A painting robot's base is hidden by a sheet-metal box in two halves, front and rear. A round drum turns in the top of the box. This part closes the top of the rear half. Datum: the drum's vertical axis.

- The rear half's wall is a U of 1.9 mm sheet steel, open to the front. It is 430 mm wide outside, its rear face is 267 mm behind the axis, and its two outer corners have a 10 mm radius.
- The part sits on the wall's top edge and becomes one piece with it.
- The drum is 342 mm in diameter, turns 180° and must never touch.
- The front half has its own top, which ends 0.3 mm ahead of the axis.
- The rear half must pull straight off to the rear with the drum in place.
- Hands touch the upper edges. Overspray and solvent land on top.
- 50 a year.

The lid has to clear a turning drum and still slide away behind it. A half-circle open at the seam does both. I cut it at 346 mm diameter, which leaves 2 mm all round the drum.

The outline follows the wall exactly: 430 mm wide, 10 mm corners, and a front edge 0.3 mm behind the axis, so the two tops meet with a 0.6 mm gap. At the seam 42 mm of sheet is left on each side of the drum, and 94 mm at the rear.

It carries nothing but itself, about 1 kg, so I use the wall's own 1.9 mm DC01. Equal thicknesses also weld together evenly. The blank is flat and needs only laser cutting. Its upper edges are broken by 0.4 mm for hands and for the paint, which goes on after welding.

CAD program (build123d, mm):

```python
"""Rear box lid."""

from build123d import *

SHEET = 1.9
EDGE_BREAK = 0.4
BOX_W = 430
BOX_REAR = 267
BOX_R = 10
BOX_SEAM = 0.3
BOX_HOLE = 346


def outline(corners, plane=Plane.XY):
    """A sketch through corners (x, y) or (x, y, radius)."""
    with BuildSketch(plane) as sketch:
        Polygon(*[c[:2] for c in corners], align=None)
        for x, y, radius in (c for c in corners if len(c) > 2):
            fillet(sketch.vertices().sort_by_distance((x, y, 0))[0], radius)
    return sketch.sketch


def box_plan(depth, inset=0):
    half, radius = BOX_W / 2 - inset, BOX_R - inset
    return outline([(half, BOX_SEAM), (half, depth - inset, radius), (-half, depth - inset, radius), (-half, BOX_SEAM)])


depth = BOX_REAR

with BuildPart() as part:
    extrude(box_plan(depth), SHEET)
    Hole(BOX_HOLE / 2)
    chamfer(part.edges().group_by(Axis.Z)[-1], EDGE_BREAK)

result = part.part
```
